The last gear of a micro servo turns the customer's arm 90 degrees either way with up to 0.15 N m. z is from the case's deck; angles are from the line toward the driving gear.

- Driving pinion: 7 teeth, 25 degrees, shift +0.45, on 5.60 mm centres, z 5.05 to 9.7. Force 39 N, ratio 23:7.
- Axle: 1.2 mm steel, tip at z 8.95, its top 2.6 mm flatted 0.35 mm from the axis. It turns a position sensor, so no lost motion.
- A gear on the axle ends at z 5.3.
- Housing: radius 4.8. A bearing collar, bore 4.91, outer radius 3.45, ends at z 9.6. Roof from z 10.75 to 11.8.
- Two stop ribs, from radius 3.25 outward, hang to z 9.75 with faces at ±56.5 degrees. Stop 100 degrees from centre.
- Arms: 20-tooth spline, 4.8 mm over crests, 4.35 at roots, sockets 3 mm deep. Arm screw 2 mm, entering 4 mm.
- 1,000,000 a year.

Wheel, journal and spline are one piece of glass-filled nylon, so the arm's torque never crosses a press fit. Moulding also gives the spline for nothing.

The wheel has 23 teeth of module 0.373 mm, 4.2 mm wide. While one tooth carries all 39 N, 35 N of it bends the tooth, up to 0.4 mm above a root 0.6 mm thick: 6 x 35 x 0.4 / (4.2 x 0.6 x 0.6) = 56 MPa before notch effects. The notch at the root adds about half, which makes 84 MPa. The nylon bears some 110 MPa in damp air, so the teeth hold at full torque, with about a quarter in hand. The 4.85 mm journal runs in the collar with 0.06 mm of play.

With 200 degrees between stops, part of the rim never meshes. I fill three teeth there and raise them as a lug, which meets the ribs over 0.9 mm of height. The mould's gate sits on a flat on the lug's back, 4.2 mm from the axis, so its stub clears the housing.

The D hole is 3.6 mm deep and 0.02 mm tight on the flat, which keeps the sensor in step. The screw's 1.7 mm pilot comes 4.6 mm down from the tip and leaves 1.45 mm between the two holes. A ring cored 3 mm deep from below evens out the wall, so the wheel shrinks more evenly.

The part in build123d (millimetres):

```python
"""Output gear. z = 0 is the wheel's underside."""

from math import acos, cos, pi, radians, sin, tan
from build123d import *

BOTTOM_H, MIDDLE_H, TOP_H, TURRET_H = 5.7, 10.3, 6.7, 4
WALL = 1.05
INSIDE_R = 0.27
SEAM_Z = BOTTOM_H + MIDDLE_H
DECK_SUNK = 1.1  # below the middle case's upper rim
DECK_Z, ROOF_Z = SEAM_Z - DECK_SUNK, SEAM_Z + TOP_H + TURRET_H
CENTRES, MOTOR_CENTRES = 5.6, 5.3  # from the gear pin to the output and to the motor
SWELL = 0.04  # the first pair is nylon: it is moulded for centres this much shorter, and grows into them in room air
MESHES = [(9, 47, 20, 0.7, 0.7, 1.25, MOTOR_CENTRES - SWELL), (9, 41, 22.5, 0.4, 0.85, 1.1, CENTRES),
          (8, 26, 22.5, 0.6, 0.8, 1.15, CENTRES), (7, 23, 25, 0.45, 0.8, 1.1, CENTRES)]
WIDTHS = [0.8, 1.1, 2.3, 4.2]  # of the wheels
BACKLASH, TIP_ROOM = 0.04, 0.045
ROOT_ROUND = 0.45  # the height of the round root, in modules
LEAD_IN = 0.2  # of the small bores
TIGHT = 0.01
FLAT_TIGHT = 0.02
FLOAT, WHEEL_GAP = 0.05, 0.3  # between faces that bear on each other, and between wheels that pass
GEAR1_SEAT = 0.2
GEAR1_Z = DECK_Z + GEAR1_SEAT + FLOAT
GEAR2_Z = GEAR1_Z + WIDTHS[0] + WHEEL_GAP
GEAR3_Z = GEAR2_Z + WIDTHS[1] + WHEEL_GAP
OUTPUT_Z = GEAR3_Z + WIDTHS[2] + WHEEL_GAP
SPLINE_D, SPLINE_ROOT, SPLINE_TEETH, SPLINE_L, SPLINE_LEAD = 4.8, 4.35, 20, 3.2, 0.3
JOURNAL_D, COLLAR_R, HORN_PILOT, HORN_PILOT_DEPTH = 4.85, 3.45, 1.7, 4.6
LUG_R = 4.6
LUG_ANGLE = 3 * 360 / MESHES[3][1]
GATE_FLAT, LUG_CHAMFER = 4.2, 0.2  # from the axis to the flat on the lug's back, and the chamfer on its upper edge
CORED_IN, CORED_OUT, CORED_DEPTH = 1.6, 2.6, 3  # ring under the wheel
AXLE_D, AXLE_SUNK, AXLE_FLAT_L, AXLE_FLAT = 1.2, 3.6, 2.6, 0.35
LOOSE_D = 2
UP = (Align.CENTER, Align.CENTER, Align.MIN)
DOWN = (Align.CENTER, Align.CENTER, Align.MAX)


def polar(r, angle):
    return r * cos(angle), r * sin(angle)


def teeth(mesh, pinion, gap_toward_minus_x=False):
    """Involute outline of a mesh's pinion or wheel, with round roots. The pinion takes the shift, the wheel gives it up."""
    z1, z2, pressure_angle, shift, pinion_addendum, wheel_addendum, centres = mesh
    m, alpha = 2 * centres / (z1 + z2), radians(pressure_angle)
    z, x, addendum = (z1, shift, pinion_addendum) if pinion else (z2, -shift, wheel_addendum)
    pitch_r = m * z / 2
    base_r, tip_r = pitch_r * cos(alpha), pitch_r + m * (addendum + x)
    root_r = tip_r - m * (pinion_addendum + wheel_addendum) - TIP_ROOM
    foot_r = max(base_r, root_r + ROOT_ROUND * m)
    involute = lambda angle: tan(angle) - angle
    half = lambda r: (pi / 2 + 2 * x * tan(alpha)) / z - BACKLASH / 4 / pitch_r + involute(alpha) - involute(acos(base_r / r))
    flank = (foot_r, 0.6 * foot_r + 0.4 * tip_r, tip_r)
    with BuildSketch(mode=Mode.PRIVATE) as outline:
        with BuildLine():
            for k in range(z):
                a = (2 * k + (gap_toward_minus_x and z % 2 == 0)) * pi / z
                ThreePointArc([polar(r, a - half(r)) for r in flank])
                ThreePointArc([polar(tip_r, a + side * half(tip_r)) for side in (-1, 0, 1)])
                ThreePointArc([polar(r, a + half(r)) for r in flank])
                ThreePointArc(polar(foot_r, a + half(foot_r)), polar(root_r, a + pi / z), polar(foot_r, a + 2 * pi / z - half(foot_r)))
        make_face()
    return outline.sketch


def serration(tight=0.0):
    """The spline's outline; with an interference, the socket's."""
    step = 2 * pi / SPLINE_TEETH
    crest, root = (SPLINE_D - tight) / 2, (SPLINE_ROOT - tight) / 2
    with BuildSketch(mode=Mode.PRIVATE) as outline:
        Polygon([polar(r, (k + at) * step) for k in range(SPLINE_TEETH) for r, at in ((crest, -0.12), (crest, 0.12), (root, 0.4), (root, 0.6))], align=None)
    return outline.sketch


def sector(inner, outer, start, angle):
    with BuildSketch(mode=Mode.PRIVATE) as outline:
        Polygon((0, 0), polar(2 * outer, radians(start)), polar(2 * outer, radians(start + angle)), align=None)
        Circle(outer, mode=Mode.INTERSECT)
        Circle(inner, mode=Mode.SUBTRACT)
    return outline.sketch


def d_section(diameter, flat):
    """The axle's end, and its hole in the output gear."""
    with BuildSketch(mode=Mode.PRIVATE) as outline:
        Circle(diameter / 2)
        with Locations((flat, 0)):
            Rectangle(diameter, 2 * diameter, align=(Align.MIN, Align.CENTER), mode=Mode.SUBTRACT)
    return outline.sketch


width = WIDTHS[3]
roof = ROOF_Z - OUTPUT_Z
tip = roof + SPLINE_L
round_l = AXLE_SUNK - AXLE_FLAT_L + LEAD_IN
with BuildPart() as gear:
    # Spline, with a lead-in
    with BuildSketch(Plane.XY.offset(roof)):
        add(serration())
    extrude(amount=SPLINE_L)
    with Locations((0, 0, tip)):
        Cone(SPLINE_D / 2 - SPLINE_LEAD + SPLINE_L, SPLINE_D / 2 - SPLINE_LEAD, SPLINE_L, align=DOWN, mode=Mode.INTERSECT)
    # Journal and wheel; the stop lug stands on a solid sector that never meshes
    Cylinder(JOURNAL_D / 2, roof, align=UP)
    extrude(teeth(MESHES[3], pinion=False), amount=width)
    extrude(sector(COLLAR_R + 0.1, LUG_R, 180 - LUG_ANGLE / 2, LUG_ANGLE), amount=roof - WALL - 2 * FLOAT)
    # A flat keeps the gate's stub off the turret's wall
    with Locations((-GATE_FLAT, 0)):
        Box(LUG_R, 2 * LUG_R, roof, align=(Align.MAX, Align.CENTER, Align.MIN), mode=Mode.SUBTRACT)
    # The lug's back is chamfered to pass the radius under the roof
    chamfer(gear.faces().sort_by(Axis.X)[0].edges().sort_by(Axis.Z)[-1], LUG_CHAMFER)
    # The wheel is cored from below to an even wall
    with BuildSketch():
        Circle(CORED_OUT)
        Circle(CORED_IN, mode=Mode.SUBTRACT)
    extrude(amount=CORED_DEPTH, mode=Mode.SUBTRACT)
    fillet(gear.edges(Select.LAST).group_by(Axis.Z)[-1], 0.4)
    # It is pressed onto the axle, down to the floor of this D hole: a round pilot, then a ramp up to the flat
    extrude(d_section(AXLE_D - TIGHT, AXLE_FLAT - FLAT_TIGHT), amount=AXLE_SUNK, mode=Mode.SUBTRACT)
    Cylinder((AXLE_D - TIGHT) / 2, round_l, align=UP, mode=Mode.SUBTRACT)
    Cone(AXLE_D / 2 + LEAD_IN, AXLE_D / 2 - 0.1, LEAD_IN + 0.1, align=UP, mode=Mode.SUBTRACT)
    with Locations((0, 0, round_l)):
        Cone((AXLE_D - TIGHT) / 2, AXLE_FLAT - 0.1, 2 * LEAD_IN, align=UP, mode=Mode.SUBTRACT)
    # The horn screw's pilot hole
    with Locations((0, 0, tip)):
        CounterSinkHole(HORN_PILOT / 2, LOOSE_D / 2, HORN_PILOT_DEPTH, 90)
    fillet(gear.edges(Select.LAST).group_by(Axis.Z)[0], INSIDE_R)

result = gear.part
```
